This carriage takes a 40 kg payload along a closed clean-room axis. From its middle and the top of its two guide blocks (42 wide, centres at x ±35, M5 on 32 mm squares), the payload bolts on at z 58: four M5 on a 90 mm square, two 5 H7 holes 90 apart across. It passes a slot 59 wide at z 39.5 to 43. A 20 mm belt returns at z 1.4 to 10.5; its ends are held by 40 x 38 clamps on z 31, centred at x ±25, with M4 at 30 x 29, pulling up to 1,090 N. A 71 mm cover strip passes over a roller at x 0, z 49 and under two at x ±66, z 48.6, all 11 across and 70 long on M4 pins. Bumpers, 12 across at y ±31, z 12.5, meet it at x ±57 and may squeeze 6 mm. At the far end the belt's idler, 37 across in a fork 46 wide, then reaches in to x 53, at z 1.3 to 38.3. A cover (M3 at x ±57) and a sensor flag (M3 at x ±7) screw to its sides at z 49.5. Yearly: 400.

Nearly everything that passes the carriage runs lengthwise, so an extrusion gives most of the shape. I saw 142 mm lengths of 6063-T6 and mill the foot, top and sides.

Below, a channel 23 mm wide and 12.5 mm high lets the belt return above the guide blocks. The neck is 57 mm wide, 1 mm clear of the slot on each side. Above it, two cheeks 73 mm apart hold the roller pins and rise into payload pads 10 mm wide, with 9 mm of M5 thread. The bridge between them steps down toward both ends, following the strip as it falls from the middle roller.

The trunk ends at x ±57, where the bumpers meet it. Lugs above them reach x ±71, so metal meets metal only after the 6 mm squeeze. A milled shoulder in the foot sets both blocks in line. Two 10 mm holes run right through, so that air passes the carriage and is not pumped at the strip.

The part in CadQuery (millimetres):

```python
"""Carriage. x = 0 is its middle. Heights count from the underside of the axis's base, so the top of the guide blocks is at z = 40."""

import cadquery as cq

PITCH = {3: 0.5, 4: 0.7, 5: 0.8, 6: 1, 8: 1.25}
CLEAR = {3: 3.4, 4: 4.5, 5: 5.5}
COUNTERBORE = {4: (8, 4.5), 5: (9.5, 5.5)}  # diameter and depth for ISO 4762 heads
REAM_STOCK, REAM_SHORT = 0.2, 1  # the drill before a reamer is this much smaller, and goes this much deeper
SMALL_LEAD_IN = 0.3
STOCK = 0.5  # left on an extrusion where it is milled
DIE_R = 0.5  # corner radius of the extrusions
BODY_W = 102
BODY_H = 83
SIDE = BODY_W / 2
SEAT_Z = 12
SHOULDER_W = 4
RECESS_Y = 36.5
SLOT_Y, RIM_Z = 29.5, 81.5
TAPE_T = 1
STRIP_T = 0.1
STRIP_Z = RIM_Z + TAPE_T
GUIDE_H = 28
GUIDE_W = 42
GUIDE_HOLES = 32
GUIDE_X = 35
PAD_L = 102
PAD_W = 10
PAD_HOLES = 90
PAD_DOWEL_D = 5
PAD_Z, PAD_THREAD, PAD_DOWEL_DEEP = 98, 9, 4.5
FOOT_Z = SEAT_Z + GUIDE_H
FOOT_LIP, FOOT_RELIEF, FOOT_T, BORED_SEAT_Z = 2.5, 2, 4.5, 59.5
CHANNEL_Y, CHANNEL_Z = 11.5, 52.5
TRUNK_X, TRUNK_Y, TRUNK_Z, LUG_Z = 57, 38, 77.5, 61
NECK_Y, WING_Z = SLOT_Y - 1, BODY_H + 1
CHEEK_X, CHEEK_Y, CHEEK_Z, CHEEK_END_Z = 71, 48.2, 95.5, 94.5
RIDGE_Z, BRIDGE_STEPS = 91.5, [(15, 88.5), (30, 86.5), (40, TRUNK_Z)]  # where the bridge steps down under the strip, and to what height
TROUGH_Y, TROUGH_Z = 19.5, 71
VENT_D, VENT_Y, VENT_Z, CORE_W, CORE_H, CORE_Z = 10, 31, 69, 18, 12, 61.5
BAY_X, BAY_Y, BAY_R = 45.5, 24.5, 5.5
WELL_X, WELL_Z, WELL_R = 6.5, 82.5, 3
FOOT_SCREWS = [(s * (GUIDE_X + GUIDE_HOLES / 2), t * GUIDE_HOLES / 2) for s in (-1, 1) for t in (-1, 1)]
TRUNK_SCREWS = [(s * (GUIDE_X - GUIDE_HOLES / 2), t * GUIDE_HOLES / 2) for s in (-1, 1) for t in (-1, 1)]
GRIP_X = 25
GRIP_HOLES = [(x, y) for x in (-15, 15) for y in (-14.5, 14.5)]
GRIP_SCREWS = [(s * GRIP_X + x, y) for s in (-1, 1) for x, y in GRIP_HOLES]
GRIP_THREAD = 12
ROLLER_D = 11
ROLLER_X = 66
LIFT_Z = 89
ROLLER_PIN_D = 4
ROLLER_PIN_SINK = 5.5
ROLLER_PIN_Y = 47
ROLLER_RISE = 0.5
ROLLER_AXES = [(0, LIFT_Z), *[(s * ROLLER_X, STRIP_Z + STRIP_T + ROLLER_RISE + ROLLER_D / 2) for s in (-1, 1)]]
COVER_SCREW_X = 57
COVER_SCREW_Z = 89.5
CAP_THREAD = 8.5
SMALL_THREAD = 7.5
FLAG_SCREW_X = 7
FLAG_SCREW_Z = 89.5


def level(z):
    """A workplane that looks up at height z."""
    return cq.Workplane("XY", origin=(0, 0, z))


def flank(t, y):
    """A workplane that looks out of the side t at distance y, with its own y axis up."""
    return cq.Workplane(cq.Plane((0, t * y, 0), (-t, 0, 0), (0, t, 0)))


def span(x0, x1, y0, y1, z0, z1, r=0):
    """A block between three pairs of sizes, with its upright edges rounded."""
    middle = ((x0 + x1) / 2, (y0 + y1) / 2, (z0 + z1) / 2)
    block = cq.Workplane("XY", origin=middle).box(abs(x1 - x0), abs(y1 - y0), abs(z1 - z0))
    return block.edges("|Z").fillet(r) if r else block


def mirrored(half):
    return half + [(-u, v) for u, v in reversed(half)]


def drill_depth(d, thread):
    return thread + 3 * PITCH[d]


def tapped(places, d, thread):
    return places.cboreHole(d - PITCH[d], d, thread, drill_depth(d, thread))


def pilot(d):
    return round(d - REAM_STOCK, 1)


def carriage_extrusion():
    """The extrusion, with stock on its foot and pads. The belt returns through the channel underneath."""
    pad, foot = SIDE - PAD_W, GUIDE_W / 2
    end = cq.Workplane("YZ", origin=(-CHEEK_X, 0, 0))
    length = 2 * CHEEK_X
    body = (
        end.polyline(mirrored([(CHANNEL_Y, CHANNEL_Z), (CHANNEL_Y, FOOT_Z - STOCK), (foot + SHOULDER_W, FOOT_Z - STOCK), (foot + SHOULDER_W, FOOT_Z + FOOT_RELIEF),
                               (TRUNK_Y, FOOT_Z + FOOT_RELIEF), (TRUNK_Y, TRUNK_Z), (NECK_Y, TRUNK_Z), (NECK_Y, WING_Z), (SIDE, WING_Z), (SIDE, PAD_Z + STOCK), (pad, PAD_Z + STOCK),
                               (pad, CHEEK_Z), (RECESS_Y, CHEEK_Z), (RECESS_Y, RIDGE_Z), (TROUGH_Y, RIDGE_Z), (TROUGH_Y, TROUGH_Z)]))
        .close()
        .extrude(length)
        .union(span(-CHEEK_X, CHEEK_X, -foot - SHOULDER_W, STOCK - foot, FOOT_Z - FOOT_LIP, FOOT_Z))
        .edges("|X")
        .fillet(DIE_R)
    )
    # air passes through instead of being pumped at the strip
    vents = end.pushPoints([(-VENT_Y, VENT_Z), (VENT_Y, VENT_Z)]).circle(VENT_D / 2).extrude(length)
    core = end.center(0, CORE_Z).rect(CORE_W, CORE_H).extrude(length).edges("|X").fillet(3)
    return body.cut(vents).cut(core)


far, top = 2 * CHEEK_X, PAD_Z + 1
carriage = (
    carriage_extrusion()  # milled seat and shoulder for the ball blocks, and the pads
    .cut(span(-far, far, -GUIDE_W / 2, BODY_W, FOOT_Z - FOOT_LIP - 1, FOOT_Z))
    .cut(span(-far, far, -BODY_W, BODY_W, PAD_Z, top))
)
for s in (-1, 1):
    # the bumpers meet the trunk under its stop lugs, and the pads end short of the cover
    carriage = carriage.cut(span(s * TRUNK_X, s * far, -BODY_W, BODY_W, FOOT_Z - FOOT_LIP - 1, LUG_Z))
    carriage = carriage.cut(span(s * PAD_L / 2, s * far, -BODY_W, BODY_W, CHEEK_END_Z, top))
    for x, z in BRIDGE_STEPS:
        carriage = carriage.cut(span(s * x, s * far, -RECESS_Y, RECESS_Y, z, top, BAY_R))
    for t in (-1, 1):  # room for the cover's skirt
        carriage = carriage.cut(span(s * PAD_L / 2, s * far, t * CHEEK_Y, t * BODY_W, TRUNK_Z, top))
    # bay for the idler and the outer screws
    carriage = carriage.cut(span(s * BAY_X, s * far, -BAY_Y, BAY_Y, FOOT_Z + FOOT_T, top, BAY_R))
# well for the lifting roller
carriage = carriage.cut(span(-WELL_X, WELL_X, -RECESS_Y, RECESS_Y, WELL_Z, top, WELL_R))

carriage = carriage.copyWorkplane(level(top)).pushPoints(FOOT_SCREWS).hole(CLEAR[5], top)
carriage = carriage.copyWorkplane(level(top)).pushPoints(TRUNK_SCREWS).cboreHole(CLEAR[5], COUNTERBORE[5][0], top - BORED_SEAT_Z, top)
carriage = tapped(carriage.copyWorkplane(level(TROUGH_Z)).pushPoints(GRIP_SCREWS), 4, GRIP_THREAD)
carriage = tapped(carriage.copyWorkplane(level(PAD_Z)).rarray(PAD_HOLES, PAD_HOLES, 2, 2), 5, PAD_THREAD)
carriage = (
    carriage.copyWorkplane(level(PAD_Z))
    .rarray(1, PAD_HOLES, 1, 2)
    .cskHole(PAD_DOWEL_D, PAD_DOWEL_D + 2 * SMALL_LEAD_IN, 90, PAD_DOWEL_DEEP)
    .copyWorkplane(level(PAD_Z))
    .rarray(1, PAD_HOLES, 1, 2)
    .hole(pilot(PAD_DOWEL_D), PAD_DOWEL_DEEP + REAM_SHORT)
)
for t in (-1, 1):
    carriage = (
        carriage.copyWorkplane(flank(t, SIDE))
        .pushPoints(ROLLER_AXES)
        .cboreHole(ROLLER_PIN_D, ROLLER_PIN_SINK, SIDE - ROLLER_PIN_Y, SIDE - RECESS_Y)
    )
    cover_screws = [(s * COVER_SCREW_X, COVER_SCREW_Z) for s in (-1, 1)]
    carriage = tapped(carriage.copyWorkplane(flank(t, CHEEK_Y)).pushPoints(cover_screws), 3, SMALL_THREAD)
flag_screws = [(s * FLAG_SCREW_X, FLAG_SCREW_Z) for s in (-1, 1)]
carriage = tapped(carriage.copyWorkplane(flank(1, SIDE)).pushPoints(flag_screws), 3, CAP_THREAD)

result = carriage
```
